Six equal hinge pins hold the moving parts under a robotic mower: two for its rear wheel arms, four for the links of its cutting deck. Datum: the outer face of one support, along the pin.

- Supports: two walls, with outer faces 79.4 to 79.5 mm apart and bores of 8.00 to 8.10 mm.
- Parts between them: bores of 8.00 to 8.10 mm. They swing by up to 36° against the supports.
- Worst load, at a wheel arm: 380 N across the pin at each end of the arm, 8 mm inside the middle of the wall.
- The pin must stay in place under vibration, and come out for service with hand tools.
- Wet grass, fertiliser and hose water.
- 120,000 a year.

At 120,000 a year a plain headed pin should come off a heading machine, not a lathe. Low-carbon heading steel is strong enough: 380 N x 8 mm over a section modulus of 49 mm³ is 62 MPa.

The shank is 7.95 mm across, so it slides into an 8.00 mm bore by hand and leaves little play for the deck. The head is 12 mm across and 2.4 mm high. It stops the pin on one side.

On the other side a 7 mm groove takes a standard E-clip, which a screwdriver removes. Head and clip stand 79.8 mm apart, 0.3 to 0.4 mm more than the supports, so nothing is pinched. Beyond the groove 2.5 mm of shank remain to back the clip, with a 0.6 mm chamfer to find the bores. Zinc plating protects it.

CAD program (CadQuery, mm):

```python
"""Pivot pin."""

import cadquery as cq

PIN_D, PIN_GRIP = 8, 79.8  # arm and link pins
PIVOT_CLIP = (7, 14, 0.9)
PIVOT_PIN_SIZES = (PIN_D, PIN_GRIP, *PIVOT_CLIP[::2])


def pin_profile(d, grip, groove, clip):
    r, head, end = d / 2 - 0.025, 0.3 * d, -grip - clip - 2.5
    groove_end = -grip - clip - 0.05
    return [
        (0, head), (r + 1.5, head), (r + 2, head - 0.5), (r + 2, 0), (r, 0),
        (r, -grip), (groove / 2, -grip), (groove / 2, groove_end), (r, groove_end),
        (r, end + 0.6), (r - 0.6, end), (0, end),
    ]


def clevis_pin(d, grip, groove, clip):
    """Headed pin with a groove for an E-clip; the head bears on z = 0."""
    return (
        cq.Workplane("XZ")
        .polyline(pin_profile(d, grip, groove, clip))
        .close()
        .revolve(360, (0, 0), (0, 1))
    )


result = clevis_pin(*PIVOT_PIN_SIZES)
```
